One phase of a 400 V distribution board needs a busbar that takes 909 A from a riser and shares it among 14 fuse-switches; 40 are needed a year. Measured from the bar's middle, the fuse-switches sit on its front at 100 mm pitch, from -650 to +650, and their captive M12 bolts reach 12 mm past the contact face. The riser, 60 mm wide and tapped M10, lies on the back at +500, with bolts 15 mm above and below the centre line. Insulators with M10 threads stand behind at -600, 0 and +600. A control wire's M6 ring terminal goes on the back at -695, 20 mm up. Earthed side walls stand at ±778. The next phase runs parallel 185 mm above, and a fault peaks at 40 kA.

The bar has to conduct, hold threads and stay put in a fault. Copper flat of 60 x 12, sawn to 1460 mm, does all three. The 12 mm thickness gives the fuse-switches' bolts a full 12 mm of thread, so no nuts are needed behind the bar.

At an M12 hole the section is 48 x 12 = 576 mm², or 1.6 A/mm². Even if all 909 A passed the two riser holes, 456 mm² would carry 2.0 A/mm².

A fault pushes with 2 x 10⁻⁷ x 40,000² / 0.185 = 1730 N/m. Standing on edge, the bar takes this over its 60 mm height: 78 N m on a 600 mm span gives about 11 MPa.

The insulator and riser holes are 11 mm clear, because their threads are in the neighbours. Each lies midway between two feeders. The ends stop 48 mm short of the earthed walls.

CAD program (CadQuery, mm):

```python
"""Phase bar C."""

import cadquery as cq

CLEAR = {4: 4.5, 6: 6.6, 8: 9, 10: 11, 12: 13.5, 16: 17.5}
BOARD_X = -385
FEEDERS = 14
FEEDER_PITCH = 100
FEEDER_X = [FEEDER_PITCH * (k - (FEEDERS - 1) / 2) for k in range(FEEDERS)]
BAR_W = 60
BAR_L = 1460
BUS_T = 12
SUPPORT_X = (-600, 0, 600)
BREAKER_X = -BOARD_X  # middle of the breaker that feeds the risers, from the bar's middle
LV_POLE = 120
LV_POLES = (-LV_POLE, 0, LV_POLE, -2 * LV_POLE)  # A, B, C, N
DROPPER_X = (3 * FEEDER_PITCH, 4 * FEEDER_PITCH, 5 * FEEDER_PITCH, BREAKER_X + LV_POLES[3])  # the phases' between the feeders, the neutral's under its pole
TIE_HOLES = [(0, -15), (0, 15)]
AUX_TAP_X, AUX_TAP_Z = -695, 20  # control wires on the bars

pole = 2

result = (
    cq.Workplane("XZ")
    .rect(BAR_L, BAR_W)
    .extrude(-BUS_T)
    .pushPoints([(x, 0) for x in FEEDER_X if abs(x - DROPPER_X[pole]) > BAR_W / 2])
    .hole(12)
    .pushPoints([(x, 0) for x in SUPPORT_X])
    .hole(CLEAR[10])
    .pushPoints([(DROPPER_X[pole] + x, z) for x, z in TIE_HOLES])
    .hole(CLEAR[10])
    .pushPoints([(AUX_TAP_X, AUX_TAP_Z)])
    .hole(6)
)
```
